- Connects one pole of a padlock's lithium cell; the same part serves both ends, so 100,000 a year.
- Datum: the pole's face on the cell's axis, for a cell 34.5 mm long. Cells may be 1 mm shorter, shared by the two contacts.
- The cell is pushed in from below, across its axis. The plus pole is 5.6 mm across.
- Press on the pole with at least 1 N.
- A plastic holder carries the contact: roof 8.8 above the axis and 1.2 thick, with a slot 3.5 wide and 0.2 across, 1.55 behind the pole. Grounded metal lies 0.4 above the roof.
- The holder's end wall, 1.8 behind the pole at its foot and drafted to 1.66 at the roof, has a notch 7 wide between 2.7 and 5.7 below the axis.
- A lead 0.8 mm across is soldered on.
- -30 to +60 °C, some damp.

A leaf that hangs from the roof can yield along the cell's axis while the cell comes in from below. I stamp it from 0.2 mm stainless spring strip 301, nickel plated so that it solders.

The leaf is 6 mm wide and touches the pole 10.5 mm below the roof. Its rate is 3 x 190,000 x 0.004 / 10.5³ = 2 N/mm, so 1 N takes 0.5 mm. Short cells cost each contact another 0.5 mm, so it needs 1 mm of preload on a long one. Past about 0.4 mm the knee bears on the end wall, which raises the rate to nearly 4 N/mm, so a long cell is pressed with about 3 N. The shape is drawn as it sits; the bends are made tighter to give that.

From the roof it runs straight down, leans in 11° to a rounded crest, then turns out 30° as a lead-in, whose tip swings into the notch.

The 3.6 mm tail has barbs that bite into the slot, and shoulders that stop under the roof. It ends 0.5 mm below the roof's top, clear of the metal. The lead is soldered flat on the leaf's cell side, 1.1 mm below the roof, with 2 mm of bared end in the middle of the leaf's width. The end wall is only 0.02 mm behind the leaf there, so neither wire nor solder may stand out at the back. That is why the leaf has no eye: solder that came through one would hold the leaf off the wall. On the cell's side there is 1.45 mm to the plane of the pole's face, 0.65 mm more than the lead needs.

The model, in CadQuery:

```python
"""Cell contact. x runs along the cell from its middle, z up; the pole's face on the cell's axis is at x = 17.25, y = 0, z = 15.8."""

from math import cos, radians, sin, tan
import cadquery as cq

BODY_X = 26.9
CELL_L = 34.5
BAY_X = 18.9
BAY_ROOF = 24.6
HOLDER_T = 1.2
STRIP, LEAF_W, TAIL_W, KNEE_Z, BEND_R, LEAD, LEAD_L = 0.2, 6, 3.6, 22, 0.8, 30, 3.5
TAIL_Z = BAY_ROOF + HOLDER_T - 0.5  # the tails end inside the holder's roof, clear of the grounded metal above it
LEAN, BARB, BARB_Z = 11, 0.25, BAY_ROOF + 0.3


def contact_line():
    """The middle of the strip from its tail down: knee, crest on the cell's pole, lead-in."""
    x, crest = BAY_X - STRIP / 2, CELL_L / 2 + STRIP / 2 - 0.09
    z = KNEE_Z - (x - crest) / tan(radians(LEAN))
    return [(x, TAIL_Z), (x, KNEE_Z), (crest, z), (crest + LEAD_L * sin(radians(LEAD)), z - LEAD_L * cos(radians(LEAD)))]


def strip_side(offset):
    """One side of the strip with sharp bends, offset along x from its middle."""
    slopes = [(0, 0), (0, -LEAN), (-LEAN, LEAD), (LEAD, LEAD)]  # above and below each point
    points = []
    for (x, z), (a, b) in zip(contact_line(), slopes):
        mitre = offset / cos(radians(b - a) / 2)
        middle = radians(a + b) / 2
        points.append((x + mitre * cos(middle), z + mitre * sin(middle)))
    return points


def tail_edge():
    y = TAIL_W / 2
    return [(y, BAY_ROOF), (y, BARB_Z), (y + BARB, BARB_Z), (y, TAIL_Z), (y, TAIL_Z + 1)]


def bend_edge(point):
    return cq.selectors.NearestToPointSelector((point[0], 0, point[1]))


cell_side, wall_side = strip_side(-STRIP / 2), strip_side(STRIP / 2)

contact = (
    cq.Workplane("XZ")
    .polyline(cell_side + wall_side[::-1])
    .close()
    .extrude(LEAF_W / 2, both=True)
)
# inside of the knee and the crest, then their outside
contact = contact.edges(bend_edge(cell_side[1]) + bend_edge(wall_side[2])).fillet(BEND_R)
contact = contact.edges(bend_edge(wall_side[1]) + bend_edge(cell_side[2])).fillet(BEND_R + STRIP)

# the shoulders bear under the holder's roof and the barbs bite into it
# no eye: the wire is soldered flat on the cell's side, as the end wall is close behind the leaf
shoulders = (
    cq.Workplane("YZ")
    .polyline(tail_edge() + [(LEAF_W, TAIL_Z + 1), (LEAF_W, BAY_ROOF)])
    .close()
    .extrude(BODY_X)
    .mirror("XZ", union=True)
)

result = contact.cut(shoulders)
```
